- Closes a bellows valve on a vacuum chamber, guides its stem and takes the closing thrust.
- Datum: the sealing face. It joins a CF16 face (ISO 3669) by a copper gasket and six M4 x 20 cap screws on a 27 mm circle, heads 7 across. The threads opposite are 6.5 deep, 0.3 from the datum. Room along the port: 38.
- Inward: a thin steel bellows, 15 outside and 9 inside, must be joined on gas-tight, within a 16 mm cavity.
- The stem is 8.4 across, with two flats 6.26 apart, which begin 1.2 out from the datum when open. It must not turn, and must stop when 2 mm open.
- Outward: a bronze M14 x 1 spindle, whose end stands 14.2 out when open and 11.9 when shut. Its thread is 8.5 long, and its knob, 34 across, comes down to 21.9. A 12 mm thrust bearing set moves below it, down to 6.2.
- Thrust 1.5 kN, from 2 N m; 200 °C bake.
- 25 a year.

One piece of 316L does four jobs here: flange, bellows mount, stem guide and spindle nut. Thread, face, lip and knife edge are turned; holes and slot follow on a five-axis mill.

The screw heads sink into 7.5 pockets. On a 27 circle these reach 17.25 from the axis, and would break out of a standard 34 mm rim, so the bonnet is 37 across. The 14.5 grip leaves about 5.2 of each screw in the threads opposite.

The body is 21 thick. M14 x 1 fills the outer 11, which holds 6.8 to 8.5 mm of spindle. A 13 bore below it clears the bearing. The web's outer side lies at 5, which is 1.2 under the bearing's lowest place.

A slot of 6.3 x 8.8 through the web guides the flats. The round part of the stem cannot enter it, so the web is also the opening stop.

A 0.75 wall lip stands 1.6 past the face for the bellows' weld.

The model, in CadQuery:

```python
"""Valve bonnet. z = 0 lies on its CF16 face. It comes off with bellows, stem and tip. The bellows is welded to a thin lip, and a slot keeps the stem from turning."""

from math import radians, tan
import cadquery as cq

OUTSIDE, THICK = 37, 21
HOLES, HOLE, CIRCLE = 6, 4.4, 27
RECESS, KNIFE = 21.4, 18.3
GROOVE_W, GROOVE_DEEP, ROOT = 1.5, 0.6, 0.3
KNIFE_DEEP = 0.65
KNIFE_TIP = 0.1
KNIFE_FLANK = 20
KNIFE_BACK = 70
RECESS_FLOOR = 1.2
RIM_CHAMFER = 0.8
SMALL_EDGE = 0.3
BONNET_GRIP, BONNET_COUNTERBORE, BONNET_WEB, BONNET_THREAD_L, LIP_BORE, LIP_L = 14.5, 7.5, 5, 11, 13.5, 1.6
SPINDLE_D = 14
SPINDLE_PITCH = 1
KEY_W = 6.3
KEY_L = 8.8
KEY_ROOT = 1.6
BELLOWS_D = 15


def knife(outside):
    """(diameter, z) corners of the knife edge: its flank from that diameter inward, the narrow turned flat of its tip, and its foot."""
    back = KNIFE - 2 * KNIFE_TIP
    return [(outside, KNIFE_DEEP + (outside - KNIFE) / 2 * tan(radians(KNIFE_FLANK))), (KNIFE, KNIFE_DEEP), (back, KNIFE_DEEP),
            (back - 2 * (RECESS_FLOOR - KNIFE_DEEP) / tan(radians(KNIFE_BACK)), RECESS_FLOOR)]


def knife_recess():
    """Section of what is turned out of a CF face."""
    points = [(0, 0), (RECESS / 2, 0), *[(d / 2, z) for d, z in knife(RECESS)], (0, RECESS_FLOOR), (0, 0)]
    return cq.Sketch().polygon(points).vertices(">Y").fillet(ROOT)


# leak-check grooves
grooves = (
    cq.Workplane("XY")
    .pushPoints([(OUTSIDE / 2, 0), (-OUTSIDE / 2, 0)])
    .slot2D(OUTSIDE - RECESS + 2 * SMALL_EDGE + GROOVE_W, GROOVE_W)
    .extrude(GROOVE_DEEP)
)
recess = cq.Workplane("XZ").placeSketch(knife_recess()).revolve(360, (0, 0, 0), (0, 1, 0))
lip = (
    cq.Workplane("XY", origin=(0, 0, -LIP_L))
    .circle(BELLOWS_D / 2)
    .circle(LIP_BORE / 2)
    .extrude(LIP_L + RECESS_FLOOR)
)
key = (
    cq.Workplane("XY")
    .box(KEY_L, KEY_W, BONNET_WEB, centered=(True, True, False))
    .edges("|Z")
    .fillet(KEY_ROOT)
)

part = (
    cq.Workplane("XY")
    .circle(OUTSIDE / 2)
    .extrude(THICK)
    .faces("<Z").edges().chamfer(SMALL_EDGE)
    .faces(">Z").edges().chamfer(RIM_CHAMFER)
    .cut(grooves)
    .cut(recess)
    .union(lip)
)

result = (
    part
    .faces(">Z").workplane()
    .cboreHole(SPINDLE_D - SPINDLE_PITCH, SPINDLE_D, BONNET_THREAD_L, THICK - BONNET_WEB)
    # The holes straddle the leak-check grooves.
    .faces(">Z").workplane()
    .polarArray(CIRCLE / 2, 180 / HOLES, 360, HOLES)
    .cboreHole(HOLE, BONNET_COUNTERBORE, THICK - BONNET_GRIP)
    .faces(">Z").edges(cq.selectors.RadiusNthSelector(1)).chamfer(SMALL_EDGE)
    .cut(key)
)
```
